- Hinge pin of a gripper's clamping jaw, swinging 24° at every carton.
- The moving fork is 55 mm wide, with a slot of 34.2 mm in its middle. An 11.98 mm hole runs through both cheeks. Datum: the fork's outer face where the pin's leading end finishes, at 0; its trailing end finishes at 55.
- In the slot lies a fixed eye with two composite bushes to ISO 3547, bore 12, each 12 mm long. They ask for a 12 f7 shaft with a fine surface.
- The pin must turn with the fork and slide in the bushes. Its fitting must not scrape their lining.
- An M4 set screw bears on it at 49.5.
- Load: 1,057 N across the pin.
- Dusty, no regular oiling.
- 20 a year.

The bushes want a running fit and the fork wants a tight one, so the pin has two diameters. The first 45 mm are 11.975 mm, which is f7. The last 8 mm, behind a 2 mm taper, are 12.01 mm, m6, pressed into the 11.98 mm hole. The thin end goes in first, so the tight end never touches the bushes' lining.

The pin is turned from C45, oversize, from both ends. Both diameters, and the taper between them, are then ground in one holding, between centres, so they share an axis; the journal gets Ra 0.4. That takes a 2 mm centre hole in each end, opened at 60° to 4.25 mm: the pin is ground over its whole length, so a chuck or a carrier would cover part of a diameter. A face driver turns the pin by its end. It is blackened.

Strength isn't the limit. Half the load, 528 N, acts about 11 mm from the middle of a cheek: 6 Nm on 170 mm³ is 35 N/mm².

At 55 mm long the pin ends flush with the fork. The set screw bears on the pressed end. A 1 mm chamfer leads the thin end in, and a taper leads in the tight one, from 11.975 mm at 45 to 12.01 mm at 47. A square step at 45, 0.0175 mm high, would shave the hole that it should grip. With the 1 mm chamfer at the trailing end, the taper leaves 7 mm of full press, from 47 to 54, and the set screw still bears on it.

The part in OpenSCAD (millimetres):

```openscad
// Pivot pin.

$fn = 96;

EDGE = 1;
PIVOT_D = 12;
// the pivot pin is f7 for its ISO 3547 bushes, and m6 at the end that goes in last
JOURNAL_D = PIVOT_D - 0.025;
JOURNAL_L = 45;
PIVOT_END_D = PIVOT_D + 0.01;
LEVER_W = 55;
TAPER_L = 2;  // leads the tight end into its hole
// centre holes, for grinding both diameters in one holding
CENTRE_D = 2;
CENTRE_SINK = 4.25;
CENTRE_DEEP = 4;
CENTRE_ANGLE = 60;

eps = 0.01;

module pin_body() {
    rotate_extrude()
        polygon([
            [0, 0],
            [JOURNAL_D / 2 - EDGE, 0],
            [JOURNAL_D / 2, EDGE],
            [JOURNAL_D / 2, JOURNAL_L],
            [PIVOT_END_D / 2, JOURNAL_L + TAPER_L],
            [PIVOT_END_D / 2, LEVER_W - EDGE],
            [PIVOT_END_D / 2 - EDGE, LEVER_W],
            [0, LEVER_W]
        ]);
}

// opens at z = 0 and runs up along +z
module centre_hole() {
    sink_l = (CENTRE_SINK - CENTRE_D) / 2 / tan(CENTRE_ANGLE / 2);
    rotate_extrude()
        polygon([
            [0, -eps],
            [CENTRE_SINK / 2, -eps],
            [CENTRE_SINK / 2, 0],
            [CENTRE_D / 2, sink_l],
            [CENTRE_D / 2, CENTRE_DEEP],
            [0, CENTRE_DEEP]
        ]);
}

difference() {
    pin_body();
    translate([0, 0, LEVER_W])
        mirror([0, 0, 1])
            centre_hole();
    centre_hole();
}
```
